- The upright of a crane's runway beam, one beam at each side of the hall; twelve a year.
- Between flange plates 127 mm wide and 12.7 mm thick, their inner faces 304.8 mm apart. Both are 6,000 mm long. A 38.1 mm high rail lies on the upper one.
- The beam is anchored at 150, 3,000 and 5,850 mm from one end.
- A wheel puts 14.5 kN on the rail anywhere, with a side push of a tenth of that.
- On one beam an enclosed conductor line hangs on five M6 screws, at 965 mm from the same end and every 900 mm after. They sit 264.4 mm above the lower flange.
- The back can't be reached once the beam stands by the wall.

Everything here is straight and full length, so the web is stock flat bar, 304.8 by 7.94 mm, sawn to 6,000 mm and welded between the flanges. S355 matches them.

Downward load is easy: a wheel spreads through rail and flange over about 100 mm of web, or some 18 MPa. The side push decides more. At the rail's top, 1.45 kN acts 356 mm above the web's foot, a moment of 0.52 kN m. Spread over about 610 mm of web it bends the plate with 80 MPa, so no stiffeners are needed.

The five M6 holes are tapped straight into the web, because nobody can hold a nut behind it. The thickness gives 1.3 diameters of thread.

Both webs get the holes, though only one carries the conductor line. One drilling jig then serves, and the two webs can't be mixed up.

The part in build123d (millimetres):

```python
"""Runway web. x runs along it from the end that the screws are measured from; z = 0 is at mid-height, 152.4 above the lower flange."""

from collections import namedtuple
from math import radians, tan
from build123d import *

PY = (0, 1, 0)
ON_BASE = (Align.CENTER, Align.CENTER, Align.MIN)
Section = namedtuple("Section", "kind w h wall r", defaults=(0, 0, 0))
Hole = namedtuple("Hole", "at along d depth tap ream blind", defaults=(False, False, False))
Cut = namedtuple("Cut", "section length start end holes", defaults=(0, 0, ()))  # start, end: slant of the saw cuts
T_THICK = 12.7
PITCHES = {5: 0.8, 6: 1, 8: 1.25, 10: 1.5, 12: 1.75, 16: 2, 20: 2.5}  # ISO 261 coarse threads
LINE_Y = -690
IDLER_Y = 1160
CARRIAGE_OVER = 170
CARRIAGE_FROM, CARRIAGE_TO = LINE_Y - CARRIAGE_OVER, IDLER_Y + CARRIAGE_OVER
BUFFER, TRAVEL = (80, 80), (-2100, 1400)
RUNWAY_WEB = Section("rect", 7.938, 304.8)
RUNWAY_LENGTH = 6000
STOPS_Y = (CARRIAGE_FROM - T_THICK - BUFFER[1] + TRAVEL[0], CARRIAGE_TO + T_THICK + BUFFER[1] + TRAVEL[1])
CONDUCTOR_FROM = -2350
CONDUCTOR_SCREW = 112
CONDUCTOR_HANGERS = [CONDUCTOR_FROM + 200 + 900 * k for k in range(5)]
RUNWAY_FROM = (STOPS_Y[0] + STOPS_Y[1] - RUNWAY_LENGTH) / 2
RUNWAY_UPRIGHT = Cut(RUNWAY_WEB, RUNWAY_LENGTH, holes=tuple(Hole((y - RUNWAY_FROM, -RUNWAY_WEB.w / 2, CONDUCTOR_SCREW), PY, 6, RUNWAY_WEB.w, tap=True) for y in CONDUCTOR_HANGERS))


def drill(holes):
    """Cuts holes in the part being built. A blind thread has its core drilled three pitches deeper."""
    for hole in holes:
        with Locations(Plane(Vector(hole.at) - Vector(hole.along), z_dir=hole.along)):
            Cylinder(hole.d / 2, hole.depth + (1 if hole.blind else 3), align=ON_BASE, mode=Mode.SUBTRACT)
            if hole.blind:
                Cylinder((hole.d - PITCHES[hole.d]) / 2, hole.depth + 1 + 3 * PITCHES[hole.d], align=ON_BASE, mode=Mode.SUBTRACT)


def section_sketch(section, plane):
    with BuildSketch(plane) as sketch:
        if section.kind == "round":
            Circle(section.w / 2)
        elif section.kind == "tube":
            Circle(section.w / 2)
            Circle(section.w / 2 - section.wall, mode=Mode.SUBTRACT)
        elif section.kind == "rect":
            Rectangle(section.w, section.h)
        elif section.kind == "channel":  # its back lies on the axis
            Rectangle(section.w, section.h, align=(Align.CENTER, Align.MIN))
            with Locations((0, section.wall)):
                Rectangle(section.w - 2 * section.wall, section.h, align=(Align.CENTER, Align.MIN), mode=Mode.SUBTRACT)
        else:
            RectangleRounded(section.w, section.h, section.r)
            RectangleRounded(section.w - 2 * section.wall, section.h - 2 * section.wall, section.r - section.wall, mode=Mode.SUBTRACT)
    return sketch.sketch


cut = RUNWAY_UPRIGHT

over = 2 * cut.section.h
with BuildPart() as part:
    extrude(section_sketch(cut.section, Plane.YZ.offset(-over)), cut.length + 2 * over)
    split(bisect_by=Plane((0, 0, 0), z_dir=(1, 0, -tan(radians(cut.start)))), keep=Keep.TOP)
    split(bisect_by=Plane((cut.length, 0, 0), z_dir=(1, 0, -tan(radians(cut.end)))), keep=Keep.BOTTOM)
    drill(cut.holes)

result = part.part
```
